A stereo camera looks forward from the front of a small delivery robot, and this part hangs it from the frame. Outdoors, dry weather, 20 a year. The datum is the camera's optical axis, at the plane of the frame's front face; sizes are across and up.
- Camera: 90 wide, 25 high, 25 deep, 72 g, flat back. Two M3 threads at (±22.5, 0), 3.5 deep, for M3 x 6 screws.
- Frame: a bar 200 long and 20 high, centred at height 18, with a 5 mm slot for M4 nuts along its middle.
- Corner brackets sit under the bar at both ends, flush with its front, with 32 mm legs along the bar and down the posts. They are to be covered.
- The camera is fitted first, and the M4 screws (7.6 mm heads) are then driven from the front.
- Paving shocks: 3 g.

Bar and camera back are both flat and parallel, so a flat plate does the job with no bends to upset the camera's aim. At 3 g the camera pulls with only 2 N. The screws decide the thickness: an M3 x 6 through 3 mm of sheet leaves 3 mm in a thread 3.5 deep.

The M4 holes are at (±22.5, 18), on the bar's slot. Their heads then clear the camera's top by 1.7 mm, and a key passes over it. Below the bar a tongue 60 mm wide reaches 7 mm under the optical axis, which leaves more than 5 mm of metal round each M3 hole and stays hidden behind the camera.

At both ends the plate runs 32 mm down beside the posts, and its slanted edge lies just outside the brackets' own, so they are covered. It is laser-cut from 5052-H32 and tumbled.

The model, in build123d:

```python
"""Camera plate. A fascia between the front posts, from which the camera hangs; the origin is on the camera's axis."""

from build123d import *

CLEAR = {3: 3.4, 4: 4.5, 5: 5.5, 8: 9}  # clearance holes by thread
PLATE_T = 3
FLOOR_Z = 45
CORNER_R = 3
PROFILE = 20
FRAME = 240
POST_L = 145
CROSS_L = FRAME - 2 * PROFILE
RAIL_UNDER = FLOOR_Z + POST_L
RAIL_Z = RAIL_UNDER + PROFILE / 2
GUSSET = 32
CAMERA_Z = 182
CAMERA_PITCH = 45
CAMERA_TONGUE, FASCIA_CORNER = (60, 7), 42  # the plate's tongue behind the camera, and the length of its slanted corners

rise = RAIL_Z - CAMERA_Z
top, under = rise + PROFILE / 2, rise - PROFILE / 2
half = [(CAMERA_TONGUE[0] / 2, -CAMERA_TONGUE[1]), (CAMERA_TONGUE[0] / 2, under), (CROSS_L / 2 - FASCIA_CORNER, under),
        (CROSS_L / 2 - CORNER_R, under - GUSSET), (CROSS_L / 2, under - GUSSET), (CROSS_L / 2, top - 0.5)]
with BuildPart() as plate:
    with BuildSketch() as outline:
        Polygon(*half, *[(-x, y) for x, y in reversed(half)], align=None)
        fillet(outline.vertices(), 1.5)
        for y, thread in ((0, 3), (rise, 4)):
            with Locations((-CAMERA_PITCH / 2, y), (CAMERA_PITCH / 2, y)):
                Circle(CLEAR[thread] / 2, mode=Mode.SUBTRACT)
    extrude(amount=PLATE_T)

result = plate.part
```
